Behind the rear hatch of a waiter robot a fitter must be able to reset the breaker, change the fuse and unplug either battery, and this part holds those four fittings upright on a steel deck. Measured from the deck's top and the panel's middle, all sit 38 mm high: fuse holder and breaker at ±20 mm, each with a 12 mm threaded neck 9 mm long and a nut, and two battery inlets at ±46 mm, each with a shroud of 8.2 × 15.7 mm, a flange of 16 × 34 mm behind and two M3 screws 25 mm apart, one above the other. The deck has M4 clearance holes at ±48 mm, 17 mm towards the hatch from the face that the fittings seat against; plugs are pushed in by hand with up to 50 N, and 200 panels are made a year.

A simple angle does this job: 2 mm S235, laser-cut with all its openings, bent once and zinced. It is 114 mm wide, which covers the inlets' flanges with 3 mm to spare at each end, and 58 mm high.

The foot turns towards the hatch, so both M4 screws can be reached with the fittings in place. A 50 N push at 38 mm height bends the sheet at the fold with 1,900 N mm. A plug goes in 11 mm from the panel's end, so the full width doesn't share this evenly. Even if only the 22 mm of sheet centred on the inlet bore it, 22 × 2² / 6 = 14.7 mm³ would see 130 MPa, and S235 yields at 235 MPa, so it needs no gussets. The thin sheet also leaves most of the 9 mm necks for their nuts.

The round holes are 12.2 mm. The inlets' openings are 0.6 mm larger than the shrouds, so the M3 screws, not the cut edge, set their place.

The model, in CadQuery:

```python
"""Service panel. Carries fuse, breaker and the batteries' inlets behind the hatch. Its origin is on the deck's top, at the middle of the face that the fittings seat against; y runs towards the hatch."""

import cadquery as cq

SIDES = (1, -1)  # left, right
CLEAR = {3: 3.4, 4: 4.5, 5: 5.5, 6: 6.6, 8: 9}  # clearance holes
PANEL_Y, PANEL_T, PANEL_SCREWS, FUSE_X, FUSE_Z = 148, 2, [(side * 48, 165) for side in SIDES], 20, 38
INLET_X = 46
INLET = (8.2, 15.7)
INLET_SCREWS = 25

panel = (
    cq.Workplane("YZ")
    .moveTo(0, 58)
    .lineTo(0, 2 * PANEL_T)
    .tangentArcPoint((2 * PANEL_T, 0), relative=False)
    .lineTo(26, 0)
    .lineTo(26, PANEL_T)
    .lineTo(2 * PANEL_T, PANEL_T)
    .tangentArcPoint((PANEL_T, 2 * PANEL_T), relative=False)
    .lineTo(PANEL_T, 58)
    .close()
    .extrude(57, both=True)
)

screws = (
    cq.Workplane("XY")
    .pushPoints([(x, y - PANEL_Y) for x, y in PANEL_SCREWS])
    .circle(CLEAR[4] / 2)
    .extrude(2 * PANEL_T, both=True)
)
fuses = (
    cq.Workplane("XZ")
    .pushPoints([(side * FUSE_X, FUSE_Z) for side in SIDES])
    .circle(6.1)
    .extrude(2 * PANEL_T, both=True)
)
inlets = (
    cq.Workplane("XZ")
    .pushPoints([(side * INLET_X, FUSE_Z) for side in SIDES])
    .rect(INLET[0] + 0.6, INLET[1] + 0.6)
    .extrude(-PANEL_T)
    .edges("|Y")
    .fillet(0.5)
)
inlet_screws = (
    cq.Workplane("XZ", origin=(0, 0, FUSE_Z))
    .rarray(2 * INLET_X, INLET_SCREWS, 2, 2)
    .circle(CLEAR[3] / 2)
    .extrude(-PANEL_T)
)

result = panel.cut(screws).cut(fuses).cut(inlets).cut(inlet_screws)
```
